A cable bundle leaves a robot's motor room through a window in a 10 mm cast-iron wall, and iron dust must not come in beside it. Fill that gap. The window is 58 mm wide and 52 mm high, with 11 mm corner radii. The sleeved bundle is a few tenths over 20 mm across and passes square through the wall, on the window's vertical centre line and 2 mm below its middle. It is held elsewhere, so it pulls only lightly here. The plugs on its ends are wider than the bundle and are already fitted when your part goes in. Some grease and oil mist is about. We need 400 pieces a year, so tooling must stay cheap.

A flat block of rubber is enough, because the bundle is held elsewhere and nothing pulls the filling out. NBR stands the grease. It is die-cut from 10 mm sheet, as thick as the wall, so it ends flush on both sides; a grooved grommet would need a mould.

The outline is the window's, 0.4 mm larger all round: 58.8 × 52.8 mm. That squeeze holds it in place and closes the edge. The hole is 20 mm, a few tenths under the bundle, so it grips the sleeve. It sits 2 mm below the middle, where the bundle passes, so the cables are not bent at the wall.

A knife slit from the edge to the hole lets it go round the bundle behind the plugs. The window presses the slit shut.

CAD program (CadQuery, mm):

```python
"""Window grommet.

X runs across the window and Y up, measured from the robot's waist axis and the underside of its base: the window's middle is at X -77, Y 436.
Z runs through the wall, from its outer face into the motor room.
"""

import cadquery as cq


def oblong(u0, u1, v0, v1, r, height):
    """A rounded rectangle, extruded up from Z 0."""
    return (
        cq.Workplane("XY")
        .center((u0 + u1) / 2, (v0 + v1) / 2)
        .rect(u1 - u0, v1 - v0)
        .extrude(height)
        .edges("|Z")
        .fillet(r)
    )


BUNDLES = {"arm": 20, "elbow": 13}  # bores, a few tenths under the robot's two cable bundles; "arm" is the one that passes this window
BACK_WALL = 10
CABLE_WINDOW = (-106, -48, 410, 462, 11)
TONGUE_X = -77
OVERSIZE = 0.4  # all round the window
WINDOW_HOLE = (TONGUE_X, 434)

u0, u1, v0, v1, r = CABLE_WINDOW

# It is slit with a knife to go round the harness; the slit is not drawn
piece = oblong(u0 - OVERSIZE, u1 + OVERSIZE, v0 - OVERSIZE, v1 + OVERSIZE, r + OVERSIZE, BACK_WALL)
bore = cq.Workplane("XY").center(*WINDOW_HOLE).circle(BUNDLES["arm"] / 2).extrude(BACK_WALL)

result = piece.cut(bore)
```
